- Holds the controls of a mobile robot just behind its steel end panel.
- Datum: panel's inner face; x from the hull's middle, z above the ground, mm.
- Panel openings: 22.5 diameter at (0, 124); 53 x 28 window at (67, 179).
- Stop button: 19 thread at (0, 124); its cap stands 10 in front of its seat and must not pass the panel's inner face.
- Rocker switch: 28 x 22 cut-out at (72, 179), for 2 mm sheet.
- Antenna: glued on at (47.5, 179), 12 deep, to end flush with the 2 mm panel's outer face; 4 mm cable hole.
- Earth stud: M4 at (-12, 185).
- Room: x -55 to 110, z 70 to 228.
- Pressed by hand; fingers must not get in behind the panel. Splashes reach it.
- 200 a year.

The button's 10 mm cap and the antenna's 12 mm depth ask for the same thing: a face 10 mm behind the panel. A hat section in 2 mm DC01 gives it with four bends, and one sheet carries all the controls in line with their openings.

The raised face runs from z 102 to 202 and from x -25 to 100, so it backs both the round hole and the whole window. The 10 mm gap is too shallow for a finger to pass. Feet 20 mm high above and below lie flat on the panel for spot welding, and support the face on both sides when someone presses the button.

The button's hole is 19.5 mm, for a 19 mm thread. The rocker snaps straight into its 28 x 22 mm cut-out. The earth stud's 4.2 mm hole sits high on the face, away from water on the floor.

Bare DC01 rusts where splashes reach it, and rust under the earth tag would spoil its contact. Once welded in, the bracket therefore gets a zinc flake coat together with the hull, and paint over it. The paint is masked at the earth stud, so that the earth tag has contact; the zinc flake coat under the tag conducts, and protects the steel there. The stud's thread is kept free of both.

CAD program (CadQuery, mm):

```python
"""Switch bracket. A hat section that holds switch and button behind their openings; its feet lie on y = 0."""

import cadquery as cq

SHEET = 2
BEND_R = 2
LASER_PLAY = 0.2
BUTTON_Z = 124
WINDOW_Z = 179
BRACKET_X, BRACKET_Z, BRACKET_STEP, BRACKET_FOOT = (-25, 100), (102, 202), 10, 20  # too shallow for a finger to pass
BUTTON_THREAD, ROCKER_X, ROCKER_W, ROCKER_H, PANEL_PLAY = 19, 72, 28, 22, 0.5
ANTENNA_X = 47.5
COAX_HOLE = 4
EARTH_X = -12
EARTH_Z = 185

# Steel DC01, zinc flake coated and painted with the welded hull; the paint is masked round the earth stud, and its thread stays free of both
low, high = BRACKET_Z
bracket = (
    cq.Workplane("YZ", origin=(BRACKET_X[0], 0, 0))
    .polyline([
        (0, high + BRACKET_FOOT), (0, high), (BRACKET_STEP, high),
        (BRACKET_STEP, low), (0, low), (0, low - BRACKET_FOOT),
        (SHEET, low - BRACKET_FOOT), (SHEET, low - SHEET), (BRACKET_STEP + SHEET, low - SHEET),
        (BRACKET_STEP + SHEET, high + SHEET), (SHEET, high + SHEET), (SHEET, high + BRACKET_FOOT),
    ])
    .close()
    .extrude(BRACKET_X[1] - BRACKET_X[0])
)

# Bends: first the inside radii, then the outside ones
bends = cq.selectors.BoxSelector(
    (BRACKET_X[0], -SHEET, low - 2 * SHEET),
    (BRACKET_X[1], BRACKET_STEP + 2 * SHEET, high + 2 * SHEET),
)
bracket = bracket.edges("|X").edges(bends).edges("not (<Y or >Y)").fillet(BEND_R)
bracket = bracket.edges("|X").edges(bends).edges("<Y or >Y").fillet(BEND_R + SHEET)

openings = (
    cq.Workplane("XZ", origin=(0, BRACKET_STEP, 0))
    .moveTo(0, BUTTON_Z).circle((BUTTON_THREAD + PANEL_PLAY) / 2)
    .moveTo(ROCKER_X, WINDOW_Z).rect(ROCKER_W, ROCKER_H)
    .moveTo(ANTENNA_X, WINDOW_Z).circle(COAX_HOLE / 2)
    .moveTo(EARTH_X, EARTH_Z).circle((4 + LASER_PLAY) / 2)
    .extrude(-SHEET)
)

result = bracket.cut(openings)
```
